Inside a ventilated gas box, mixed process gas (CHF3, SF6, helium, nitrogen, at up to 2 bar) must get from a manifold to the outlet fitting. Both ends lie in one upright plane. Take the manifold's socket as zero: it faces up, is 6.4 mm in diameter and 4 mm deep, and its floor is the datum. The outlet's weld gland has a 6.35 mm butt end that points back toward the manifold, 178.2 mm across and 212.5 mm lower. The box's ceiling is 52 mm up. In the same plane a second 6.35 mm tube, for ballast nitrogen, leaves the manifold's end 5.5 mm below the datum, comes down 136.2 mm across and turns off toward the outlet's side 262.5 mm below the datum, and this one may not touch it. The gas must stay clean and nothing may leak. Allow for 20 a year.

Clean gas and no leaks mean one piece of seamless tube with a weld at each end and no fitting between. I use 316L, 6.35 mm outside with a 0.9 mm wall. It fits the socket and matches the gland's butt end. It is bought with its bore electropolished and welded with argon inside, as a polishing bath after welding would leave acid in the socket's gap.

The tube rises 27 mm from the socket's floor, crosses 151.2 mm, drops 239.5 mm and turns into the gland. That is three right-angle bends, all in one plane and all of 14 mm centreline radius, so the bender needs one tool. The third bend goes the other way, so the tube is turned half round in the bender before it. Its top stays some 22 mm under the ceiling. The long drop runs 15 mm beyond the neighbouring tube, which leaves 8.6 mm between them.

Both ends keep 13 mm straight, so the bends stay out of the weld zones. The cut length is about 427 mm.

CAD program (CadQuery, mm):

```python
"""Process tube.

Z is up, and Y runs across from the manifold to the outlet.
The brief's datum, the middle of the socket's floor, lies at X 955.7, Y -292, Z 362.5.
"""

import cadquery as cq

SKIN = 1.5  # the gas box's cover
GAS_TUBE = 6.35
GAS_TUBE_WALL = 0.9
GAS_BEND = 14
GAS_STRAIGHT = 13
GASKET_T = 0.7
GLAND_L = 28
NIPPLE_L = 33
WELD_SOCKET = 4
BULKHEAD_IN = 34.6
MFC_L = 124
MFC_AXIS = 12.7
GAS_VALVE_L = 70.6
FILTER_L = 70
GAS_BOX_XS, GAS_BOX_ZS = (935, 1108), (15, 418)
GAS_BOX_YS = (-520, -49)
GAS_PANEL_T = 2
PALLET_T = 6
GASES = ("vent", "N2", "CHF3", "SF6", "He", "ballast")
STICK_PITCH = 48
STICK_YS = [-484 + STICK_PITCH * k for k in range(len(GASES))]
MANIFOLD_H = 19
GAS_OUTLET_ZS = (150, 100)  # process gas and ballast
PALLET_X = GAS_BOX_XS[0] + GAS_PANEL_T + PALLET_T
GAS_X, GAS_LEFT, GAS_FLOOR = PALLET_X + MFC_AXIS, GAS_BOX_YS[1] - SKIN, GAS_BOX_ZS[0] + SKIN
STICK_Z = GAS_FLOOR + BULKHEAD_IN + 2 * GASKET_T + FILTER_L + MFC_L / 2
NIPPLE_Z = STICK_Z + MFC_L / 2 + GAS_VALVE_L + 2 * GASKET_T
MANIFOLD_Z = NIPPLE_Z + NIPPLE_L - WELD_SOCKET + MANIFOLD_H / 2
TUBE_END_Y = GAS_LEFT - BULKHEAD_IN - GASKET_T - GLAND_L
PROCESS_Y, PROCESS_Z = TUBE_END_Y - GAS_STRAIGHT - GAS_BEND, MANIFOLD_Z + MANIFOLD_H / 2 - WELD_SOCKET
PROCESS_TOP = PROCESS_Z + GAS_STRAIGHT + GAS_BEND

path = (
    cq.Workplane("YZ", origin=(GAS_X, 0, 0))
    .moveTo(STICK_YS[-2], PROCESS_Z)
    .lineTo(STICK_YS[-2], PROCESS_TOP - GAS_BEND)
    .tangentArcPoint((GAS_BEND, GAS_BEND))
    .lineTo(PROCESS_Y - GAS_BEND, PROCESS_TOP)
    .tangentArcPoint((GAS_BEND, -GAS_BEND))
    .lineTo(PROCESS_Y, GAS_OUTLET_ZS[0] + GAS_BEND)
    .tangentArcPoint((GAS_BEND, -GAS_BEND))
    .lineTo(TUBE_END_Y, GAS_OUTLET_ZS[0])
    .wire()
)

result = (
    cq.Workplane("XY", origin=(GAS_X, STICK_YS[-2], PROCESS_Z))
    .circle(GAS_TUBE / 2)
    .circle(GAS_TUBE / 2 - GAS_TUBE_WALL)
    .sweep(path)
)
```
